Fixed foot of a floor-mounted robot arm; 400 a year. The datum is the swivel axis at floor level.

- Floor: four M16 anchors on a 335 mm square.
- On top, 180 mm up, lies a steel plate 460 mm across. It has twelve M10 screws on a 410 mm circle, the first straight to the side, and 8 mm dowels at radius 183 mm, at 0 and 150 degrees.
- Under that plate a cable loop needs a clear round room of 340 mm.
- At the back, a connector plate of 280 × 140 mm stands upright. Its inner face is 316 mm behind the axis and its middle 92 mm up. It has six M5 screws: at the corners of 264 × 124 mm and midway along the long sides.
- A flat lid of 290 × 80 mm lies 173 mm up, centred 276 mm behind the axis, with four M5 screws on 268 × 44 mm.
- Loads: 3,000 N m tilting, 1,950 N m about the axis.
- Foundry floor, wet with release agent.

The base has to be stiff and may be heavy, so grey iron suits it. At 400 a year a sand pattern pays, and one casting joins the round drum and the connector box without a seam.

The drum is open below, which lets its core out and leaves at least 342 mm for the cable loop. Its wall is about 10 mm and thickens to 15 mm under the top face. Outside ribs carry nine of the twelve M10 threads down to a 22 mm foot. The tilting moment loads each of these screws by at most 4 × 3,000 / (12 × 0.41) = 2.4 kN, little for an M10.

The four 18 mm anchor holes stand outside the drum, with room for a socket. The connector box opens to the back and to the top, so plugs can be reached from both sides.

Foot, top, plate seat and lid seat carry about 3 mm of stock and are milled. The sides have draft.

The model, in CadQuery:

```python
"""Base."""

import math
import cadquery as cq

STOCK = 3  # on cast faces that are machined
DRAFT = 1.5
TIGHT = 0.02  # on the diameter of pressed pins and bearing rings
PITCH = {5: 0.8, 10: 1.5}
POINT = 140


def turn(point, angle):
    """The point, turned about the origin."""
    x, y = point
    c, s = math.cos(math.radians(angle)), math.sin(math.radians(angle))
    return x * c - y * s, x * s + y * c


FOOT_W, FOOT_D, FOOT_T, ANCHOR_PITCH, ANCHOR_D = 375, 444, 22, 335, 18
BASE_H, BASE_R, BASE_WALL, RIB_R = 180, 186, 9, 14
BOX_W, BOX_BACK, BOX_H = 292, -316, 173  # connector box
PANEL_T = 4
PANEL_Z = 92
LID_Y, LID_L, LID_T = -276, 80, 3
DISC_CIRCLE = 410
DOWEL_D = 8
DOWEL_DEPTH = 14
DOWEL_ANGLE = 150


def smooth_outline(start, steps, n):
    """A closed outline of n like parts about the origin, of lines and the arcs that run on smoothly from them."""
    outline = cq.Workplane(origin=(0, 0, -STOCK)).moveTo(*start)
    for k in range(n):
        for kind, point in steps:
            end = turn(point, 360 * k / n)
            if kind == "line":
                outline = outline.lineTo(*end)
            else:
                outline = outline.tangentArcPoint(end, relative=False)
        outline = outline.tangentArcPoint(turn(start, 360 * (k + 1) / n), relative=False)
    return outline.close()


def oblong(w, h, r):
    return cq.Sketch().rect(w, h).vertices().fillet(r)


def drills(places, profile):
    """Revolves the corners (radius, height) and puts the body at each place."""
    tool = cq.Workplane("XZ").polyline(profile).close().revolve(360, (0, 0, 0), (0, 1, 0)).val()
    return places.eachpoint(lambda loc: tool.moved(loc), True)


def pin_holes(places, d, depth):
    """Blind reamed holes, with the drill's room below."""
    r = d / 2 - 0.1
    tip = -depth - 1 - r / math.tan(math.radians(POINT / 2))
    return drills(places, [(0, tip), (r, -depth - 1), (r, -depth), (d / 2, -depth), (d / 2, 0), (0, 0)])


def tapped(places, m, length, grip):
    """Tapped holes for screws of this length; grip is what they clamp."""
    thread = math.ceil(length - grip + 1.5 * PITCH[m])
    drilled = thread + math.ceil(1.6 * PITCH[m])
    r, core = m / 2, (m - PITCH[m]) / 2
    tip = -drilled - core / math.tan(math.radians(POINT / 2))
    return drills(places, [(0, tip), (core, -drilled), (core, -thread), (r, -thread), (r, 0), (0, 0)])


# The casting's outside, widest at the bottom
# The foot is a rounded square and a disc, with their inner corners rounded
foot_r, foot_side, foot_bend = FOOT_D / 2, FOOT_W / 2 + 1, 20
bend_x = foot_side + foot_bend
bend_y = math.sqrt((foot_r + foot_bend) ** 2 - bend_x**2)
touch_x, touch_y = (v * foot_r / (foot_r + foot_bend) for v in (bend_x, bend_y))
foot = (
    smooth_outline(
        (foot_side, bend_y),
        [
            ("line", (foot_side, foot_side - 20)),
            ("arc", (foot_side - 20, foot_side)),
            ("line", (bend_y, foot_side)),
            ("arc", (touch_y, touch_x)),
            ("arc", (-touch_y, touch_x)),
        ],
        4,
    )
    .extrude(FOOT_T + STOCK, taper=DRAFT)
    .faces(">Z")
    .edges()
    .fillet(4)
)

# The drum has a rib for each of the disc's bolts
drum_r, rib_r, drum_bend = BASE_R + 5, RIB_R + 4.5, 8
rib_end = DISC_CIRCLE / 2 - 12 + 10
bend_y = rib_r + drum_bend
bend_x = math.sqrt((drum_r + drum_bend) ** 2 - bend_y**2)
touch_x, touch_y = (v * drum_r / (drum_r + drum_bend) for v in (bend_x, bend_y))
drum = smooth_outline(
    (bend_x, -rib_r),
    [
        ("line", (rib_end, -rib_r)),
        ("arc", (rib_end, rib_r)),
        ("line", (bend_x, rib_r)),
        ("arc", (touch_x, touch_y)),
        ("arc", turn((touch_x, -touch_y), 30)),
    ],
    12,
).extrude(BASE_H + 2 * STOCK, taper=DRAFT)

connector_box = (
    cq.Workplane(origin=(0, BOX_BACK - 5.5 + 115, -STOCK))
    .placeSketch(oblong(BOX_W + 6, 230, 10))
    .extrude(BOX_H + 2 * STOCK, taper=1.1)
)
skin = foot.union(drum).union(connector_box)

# The room inside
inner = BASE_R - BASE_WALL
room_profile = (
    cq.Sketch()
    .polygon(
        [
            (0, -40),
            (inner + 4, -40),
            (inner + 4, 0),
            (inner, BASE_H - 40),
            (inner - 6, BASE_H - 22),
            (inner - 6, BASE_H + 40),
            (0, BASE_H + 40),
            (0, -40),
        ]
    )
    .vertices(cq.selectors.BoxSelector((inner - 7, BASE_H - 45, -1), (inner + 1, BASE_H - 15, 1)))
    .fillet(20)
)
room = cq.Workplane("XZ").placeSketch(room_profile).revolve(360, (0, 0, 0), (0, 1, 0))

# a core's round edges give the casting its fillets
box_core = (
    cq.Workplane(origin=(0, BOX_BACK + 18 + 35, BASE_WALL))
    .placeSketch(oblong(BOX_W - 42, 70, 12))
    .extrude(BOX_H - 12 - BASE_WALL)
    .faces("|Z")
    .edges()
    .fillet(4)
)
lid_opening = (
    cq.Workplane(origin=(0, LID_Y, BOX_H - 20))
    .placeSketch(oblong(BOX_W - 58, 36, 10))
    .extrude(60)
)
panel_opening = (
    cq.Workplane("XZ", origin=(0, BOX_BACK + 30, PANEL_Z))
    .placeSketch(oblong(240, 104, 12))
    .extrude(70)
)
passage = (
    cq.Workplane("XZ", origin=(0, BOX_BACK + 215, PANEL_Z - 9))
    .placeSketch(oblong(250, 126, 20))
    .extrude(175)
)
room = room.union(box_core).union(lid_opening).union(panel_opening).union(passage)

base = skin.cut(room)

# Take the stock off the seats
base = (
    base.cut(cq.Workplane().rect(700, 700).extrude(-3 * STOCK))
    .cut(cq.Workplane(origin=(0, 0, BASE_H)).rect(700, 700).extrude(3 * STOCK))
    .cut(
        cq.Workplane(origin=(0, LID_Y + LID_L / 2 + 2 - 46, BOX_H))
        .rect(BOX_W + 20, 92)
        .extrude(3 * STOCK)
    )
    .cut(cq.Workplane("XZ", origin=(0, BOX_BACK, PANEL_Z)).rect(BOX_W + 20, 220).extrude(3 * STOCK))
)

# Holes
anchors = cq.Workplane().rarray(ANCHOR_PITCH, ANCHOR_PITCH, 2, 2).circle(ANCHOR_D / 2).extrude(FOOT_T)
disc_seat = cq.Workplane(origin=(0, 0, BASE_H))
disc_dowels = disc_seat.polarArray(DISC_CIRCLE / 2 - 22, 0, DOWEL_ANGLE, 2)
disc_bolts = disc_seat.polarArray(DISC_CIRCLE / 2, 0, 360, 12)
panel_bolts = cq.Workplane("XZ", origin=(0, BOX_BACK, PANEL_Z)).rarray(132, 124, 3, 2)
lid_bolts = cq.Workplane(origin=(0, LID_Y, BOX_H)).rarray(268, 44, 2, 2)

result = (
    base.cut(anchors)
    .cut(pin_holes(disc_dowels, DOWEL_D - TIGHT, DOWEL_DEPTH))
    .cut(tapped(disc_bolts, 10, 25, 10))
    .cut(tapped(panel_bolts, 5, 12, PANEL_T))
    .cut(tapped(lid_bolts, 5, 12, LID_T))
)
```
